- Closes a service hole in a motor's cast cover. Someone takes it out by hand to reach a set screw, and puts it back.
- The hole is 11 mm across, drilled in a flat wall 1.9 to 2.0 mm thick.
- Behind the hole, a fixed steel plate comes within 4.3 mm of the wall's outer face.
- Outside, there is 4 mm of free height.
- It must keep dust in and fingers out, stay put under vibration, and need no tool or glue.
- Case temperature up to about 70 °C, dry air, perhaps a trace of oil. 5,000 a year.

It has to snap in and out by hand many times, so it is one piece of NBR, which bears 70 °C and a little oil. A simple two-plate mould does it, because the rubber bead strips off the tool.

The plug is 11 mm across, the size of the hole. Behind the wall a bead stands out 0.4 mm all round, with its shoulder 2.0 mm under the head to suit the thickest wall. From there the plug narrows to 10.4 mm at the tip, which leads it into the hole.

The plug is hollow, with a wall of about 1.6 mm, so the bead can fold inward as it passes. It reaches 3.6 mm in, and so stays 0.7 mm clear of the steel plate.

The head is 14 mm across and covers the hole's edge by 1.5 mm. It is domed to 1.2 mm, with an edge of 0.4 mm that a fingernail can lift.

CAD program (CadQuery, mm):

```python
"""Cap. z = 0 lies on the cover; the bead snaps in behind its wall."""

import math

import cadquery as cq

COVER_WALL = 2
CAP_D = 14
CAP_H = 1.2
CAP_EDGE = 0.4
CAP_HOLE_D, CAP_BEAD, CAP_LEN, CAP_WALL = 11, 0.4, 3.6, 1.6

r = CAP_HOLE_D / 2

# domed top: level at the axis, falling to CAP_EDGE at the rim
rise = CAP_H - CAP_EDGE
dome_r = ((CAP_D / 2) ** 2 + rise**2) / (2 * rise)
dome_mid = (CAP_D / 4, CAP_H - dome_r + math.sqrt(dome_r**2 - (CAP_D / 4) ** 2))

cap = (
    cq.Workplane("XZ")
    .polyline([
        (0, CAP_H), (0, -0.3), (r - CAP_WALL, -0.3), (r - CAP_WALL + 0.1, -CAP_LEN), (r - 0.3, -CAP_LEN), (r + CAP_BEAD, -COVER_WALL - 0.3),
        (r + CAP_BEAD, -COVER_WALL), (r, -COVER_WALL), (r, 0), (CAP_D / 2, 0), (CAP_D / 2, CAP_EDGE),
    ])
    .threePointArc(dome_mid, (0, CAP_H))
    .close()
    .revolve(360, (0, 0, 0), (0, 1, 0))
)

result = cap
```
